A drone's body is two flat plates, each 2.28 mm thick, whose inner faces must stay 45 mm apart. This piece ties them together at one of eight places between the arms. Each plate has a 3.4 mm hole on the piece's axis, and an M3 × 8 button screw comes through it from outside. In a hard landing one leg pushes the lower plate up with 790 N, 33 mm from the axis; count all of that as compression. The inside of the body sees dew, and 1,200 pieces are needed a year.

The length is given, 45 mm between the faces. What remains is the diameter. I take round 6061 bar of 7.938 mm, which keeps its drawn surface, so the lathe only faces, chamfers and taps it. With a 0.3 mm chamfer and the plate's 3.4 mm hole, 33 mm² of end face bears on the plate: 790 / 33 = 24 MPa, far below the alloy's yield of 276 MPa.

An 8 mm screw reaches 8 − 2.28 = 5.7 mm into the piece. Each end therefore has 8 mm of M3 thread and 2 mm of drill run-out, and 25 mm in the middle stays solid. Both ends are the same, so it can't be fitted upside down. Anodising keeps the dew off.

The model, in FreeCAD:

```python
"""Spacer."""

import FreeCAD as App
import Part
from FreeCAD import Vector

PITCH = {2: 0.4, 2.5: 0.45, 3: 0.5, 4: 0.7, 5: 0.8, 6: 1, 8: 1.25}
TAP_DEPTH, TAP_RUNOUT = 8, 2
PLATE_GAP = 45
SPACER_D = 7.938


def tapped(d, pos, direction, depth=TAP_DEPTH, runout=TAP_RUNOUT):
    """A blind thread with its tap-drill run-out, from pos along direction."""
    thread = Part.makeCylinder(d / 2, depth, pos, direction)
    drill = Part.makeCylinder((d - PITCH[d]) / 2, depth + runout, pos, direction)
    return thread.fuse(drill).removeSplitter()


part = Part.makeCylinder(SPACER_D / 2, PLATE_GAP)
part = part.makeChamfer(0.3, [e for e in part.Edges if isinstance(e.Curve, Part.Circle)])
part = part.cut(tapped(3, Vector(0, 0, PLATE_GAP), Vector(0, 0, -1)))
part = part.cut(tapped(3, Vector(0, 0, 0), Vector(0, 0, 1)))

result = part.removeSplitter()
Part.show(result)
```
